Design the support that holds one point on the lower edge of a glass plate, 3.0 mm thick with 0.5 mm bevels at 45 degrees, on a cleanroom display stand; 1,200 are needed a year. Measured from its seating face on a 4 mm upright, the plate's mid-plane lies 4 mm forward and its edge passes 3 mm from the support's axis, where the upright has a socket 6 mm across and 1.7 mm deep, then a 3.4 mm hole for an M3 × 20 screw with a 5.6 mm head, whose 8 mm long nut sits behind. It bears up to 2.8 N towards its axis and about 1 N fore or aft, must seat the edge without play or scratches, must accept a plate lowered 1.5 mm off, and may cover no more than 5 mm of the glass.

Acetal is soft against glass and turns cleanly. One chucking from rod cuts spigot, shoulder and groove, so they run true to each other.

The groove works in three steps:
- A 90 degree vee bears on both bevels and keeps the edge 0.2 mm off the 5.6 mm root, so the plate has no play.
- Square walls 3.2 mm apart stand 0.1 mm off each face, as a guard against a knock.
- Cones widen the mouth to 5.6 mm. The edge's flat land is 2 mm wide, so it may arrive 1.8 mm off.

The rim is 9.5 mm across and covers 1.75 mm of glass.

A spigot of 5.96 × 1.5 mm centres the spool within 0.02 mm and stops short of the socket's bottom, so the shoulder seats. The 3.2 mm bore leaves 1.2 mm of wall at the root. At 9 mm long, the spool leaves 7 mm of screw in the nut. The front rim is rounded to 1.8 mm, and the flat left inside it carries the screw head.

The model, in FreeCAD:

```python
"""Spool."""

import FreeCAD as App
import Part
from FreeCAD import Vector
from math import radians, sqrt, tan

BLANK_T = 3  # thickness of the glass plate, the blank
BEVEL = 0.5
SOCKET_D = 6
SPOOL_D, SPOOL_NOSE_R = 9.5, 1.8
SPOOL_L = 9
SPOOL_BORE = 3.2  # ISO 273 close clearance for M3
SPOOL_BREAK = 0.3
SPIGOT_D, SPIGOT_L = SOCKET_D - 0.04, 1.5
GROOVE_AT = 4  # from the seating face to the middle
EDGE_D = 6  # the blank's edge touches this circle
ROOT_D, WALL_D, WALL_GAP, LEAD_ANGLE = 5.6, 8.1, 0.1, 60
HALF_LAND, HALF_GROOVE = BLANK_T / 2 - BEVEL, BLANK_T / 2 + WALL_GAP
FLANK = [  # radius and half width, from the rim to the root
    (SPOOL_D / 2, HALF_GROOVE + (SPOOL_D - WALL_D) / 2 * tan(radians(LEAD_ANGLE))),  # mouth
    (WALL_D / 2, HALF_GROOVE),  # top of the wall
    (EDGE_D / 2 + BEVEL + WALL_GAP, HALF_GROOVE),  # top of the vee
    (ROOT_D / 2, HALF_LAND - (EDGE_D - ROOT_D) / 2),  # root
]

bore, spigot, rim = SPOOL_BORE / 2, SPIGOT_D / 2, SPOOL_D / 2
back = [(radius, GROOVE_AT - half) for radius, half in FLANK]
front = [(radius, GROOVE_AT + half) for radius, half in reversed(FLANK)]
points = [
    (rim - SPOOL_NOSE_R, SPOOL_L),
    (bore, SPOOL_L),
    (bore, -SPIGOT_L),
    (spigot - SPOOL_BREAK, -SPIGOT_L),
    (spigot, -SPIGOT_L + SPOOL_BREAK),
    (spigot, 0),
    (rim - SPOOL_BREAK, 0),
    (rim, SPOOL_BREAK),
    *back,
    *front,
    (rim, SPOOL_L - SPOOL_NOSE_R),
]
outline = [Vector(x, 0, z) for x, z in points]
nose_mid = SPOOL_NOSE_R * (1 - sqrt(0.5))
nose = Part.Arc(outline[-1], Vector(rim - nose_mid, 0, SPOOL_L - nose_mid), outline[0])
section = Part.Face(Part.Wire(Part.makePolygon(outline).Edges + [nose.toShape()]))
spool = section.revolve(Vector(0, 0, 0), Vector(0, 0, 1), 360)

result = spool
Part.show(result)
```
